This beam carries the four ground wheels of one rubber track on a 158 kg mower. Positions are x forward from the chassis datum and z above ground. Two 180 mm idlers have axles at z 120 and slide to tension the track, the rear from x -337 to -297, the front from 262 to 302. Two 130 mm rollers sit at x -115 and 52, z 95. All rims are 30 mm wide, and each hub stack is 88 mm wide and held by an M10 bolt at each end. Chassis arms, 60 mm long and 30 mm high, meet the inboard side at x 5 and 95, z 136, with 6 mm cross webs at x -22 and 122. Tension lugs, 8 mm thick, stand at x -228 and 194, z 120. Track horns reach up to z 52. The whole weight, 1,550 N, may rest on the rear idler. 600 a year.

An inverted channel holds every wheel from both sides and sheds mud downward. It is 4 mm S235, laser cut and folded; the second wall needs a gooseneck punch. The walls stand 88.6 mm apart, so an 88 mm stack slides in and the bolts draw the walls onto it. The lower edge at z 78 clears the horns by 26 mm. The top at z 170 lies below the idlers' crowns at 210, so they rise through 50 mm wide openings.

With 1,550 N on the rear idler, 312 mm from the nearer arm, the moment is 484 Nm. The section modulus there is about 16,000 mm³, so the stress is 30 MPa. The 11 mm idler slots allow 40 mm of travel. Narrow slots locate the lugs and webs for welding.

CAD program (CadQuery, mm):

```python
"""Track beam."""

import math
import cadquery as cq

CLEAR = {3: 3.4, 4: 4.5, 5: 5.5, 6: 6.6, 8: 9, 10: 11, 12: 13}  # clearance holes
TAB_L = 20
TAB_PLAY = 0.3
STUB_W = 60
STUB_X = (5, 95)
RIB_T = 6
TRACK_T = 12
TRACK_PITCH = 60
TRACK_LINKS = 33
LUG_H = 18
TREAD = TRACK_T + LUG_H
IDLER_R, ROLLER_R, RIM_W = 90, 65, 30
IDLER_Z, ROLLER_Z = TREAD + IDLER_R, TREAD + ROLLER_R
REAR_IDLER_X, ROLLER_X = -305, (-115, 52)
SPROCKET_X = -203
SPROCKET_Z = 346
TEETH = 9
PITCH_R = TEETH * TRACK_PITCH / math.tau
BEARING_W = 14
SPACER_L = 20
BEAM_T, BEAM_Z, BEAM_R, BEAM_REAR_X = 4, 170, 42, -336
WHEEL_STACK, STACK_PLAY = 2 * BEARING_W + 3 * SPACER_L, 0.6  # the wheels slide in with this play, and their bolts draw the walls up to the spacers
BEAM_IN = WHEEL_STACK + STACK_PLAY
BEAM_OUT = BEAM_IN + 2 * BEAM_T
SLACK, TAKE_UP = 32, 8  # an idler's travel to the rear and to the front
LUG_T = 8
LUG_W = 30
REAR_LUG_X = -228


def wrap(wheels):
    """A band round wheels (u, v, radius), anticlockwise: the angles at which it meets and leaves each."""
    leaves = [math.degrees(math.atan2(b[1] - a[1], b[0] - a[0]) - math.acos((a[2] - b[2]) / math.dist(a[:2], b[:2]))) for a, b in zip(wheels, wheels[1:] + wheels[:1])]
    return [(leaves[k - 1], leaves[k - 1] + (leaves[k] - leaves[k - 1]) % 360) for k in range(len(wheels))]


def band_length(wheels):
    """The length of that band."""
    arcs = sum(r * math.radians(leave - meet) for (_, _, r), (meet, leave) in zip(wheels, wrap(wheels)))
    lines = sum(math.sqrt(math.dist(a[:2], b[:2]) ** 2 - (a[2] - b[2]) ** 2) for a, b in zip(wheels, wheels[1:] + wheels[:1]))
    return arcs + lines


def tensioned(wheels_at, length, place):
    """The place of the sliding wheel at which the band has its length."""
    for _ in range(8):
        place += (length - band_length(wheels_at(place))) / 2
    return place


def track_wheels(front_x):
    return [(SPROCKET_X, SPROCKET_Z, PITCH_R), (REAR_IDLER_X, IDLER_Z, IDLER_R + TRACK_T / 2), (front_x, IDLER_Z, IDLER_R + TRACK_T / 2)]


FRONT_IDLER_X = tensioned(track_wheels, TRACK_LINKS * TRACK_PITCH, 300)
FRONT_LUG_X = FRONT_IDLER_X - 100
BULKHEAD_X = (STUB_X[0] - (STUB_W - RIB_T) / 2, STUB_X[1] + (STUB_W - RIB_T) / 2)

half, bend_z = BEAM_OUT / 2, BEAM_Z - 2 * BEAM_T
flat = half - 2 * BEAM_T

top = (
    cq.Workplane("YZ", origin=(BEAM_REAR_X, 0, 0))
    .moveTo(half, bend_z)
    .radiusArc((flat, BEAM_Z), -2 * BEAM_T)
    .lineTo(-flat, BEAM_Z)
    .radiusArc((-half, bend_z), -2 * BEAM_T)
    .lineTo(-half + BEAM_T, bend_z)
    .radiusArc((-flat, BEAM_Z - BEAM_T), BEAM_T)
    .lineTo(flat, BEAM_Z - BEAM_T)
    .radiusArc((half - BEAM_T, bend_z), BEAM_T)
    .close()
    .extrude(FRONT_IDLER_X - BEAM_REAR_X)
)

wall = (
    cq.Workplane("XZ", origin=(0, half, 0))
    .pushPoints([((BEAM_REAR_X + FRONT_IDLER_X) / 2, bend_z - BEAM_R)])
    .slot2D(FRONT_IDLER_X - BEAM_REAR_X + 2 * BEAM_R, 2 * BEAM_R)
    .pushPoints([(x - (SLACK - TAKE_UP) / 2, IDLER_Z) for x in (REAR_IDLER_X, FRONT_IDLER_X)])
    .slot2D(SLACK + TAKE_UP + CLEAR[10], CLEAR[10])
    .pushPoints([(x, ROLLER_Z) for x in ROLLER_X])
    .circle(CLEAR[10] / 2)
    .pushPoints([(x, IDLER_Z) for x in (REAR_LUG_X, FRONT_LUG_X)])
    .rect(LUG_T + TAB_PLAY, LUG_W / 2 + TAB_PLAY)
    .extrude(BEAM_T)
)

openings = (
    cq.Workplane("XY", origin=(0, 0, BEAM_Z))
    .pushPoints([(REAR_IDLER_X - SLACK, 0), (FRONT_IDLER_X, 0)])  # the idlers stand up through the top
    .slot2D(2 * (IDLER_R + SLACK - 10) + RIM_W + 20, RIM_W + 20)
    .pushPoints([(x, 0) for x in BULKHEAD_X])
    .rect(RIB_T + TAB_PLAY, TAB_L + TAB_PLAY)
    .extrude(-BEAM_T)
)

beam = top.union(wall).union(wall.mirror("XZ")).cut(openings)

result = beam
```
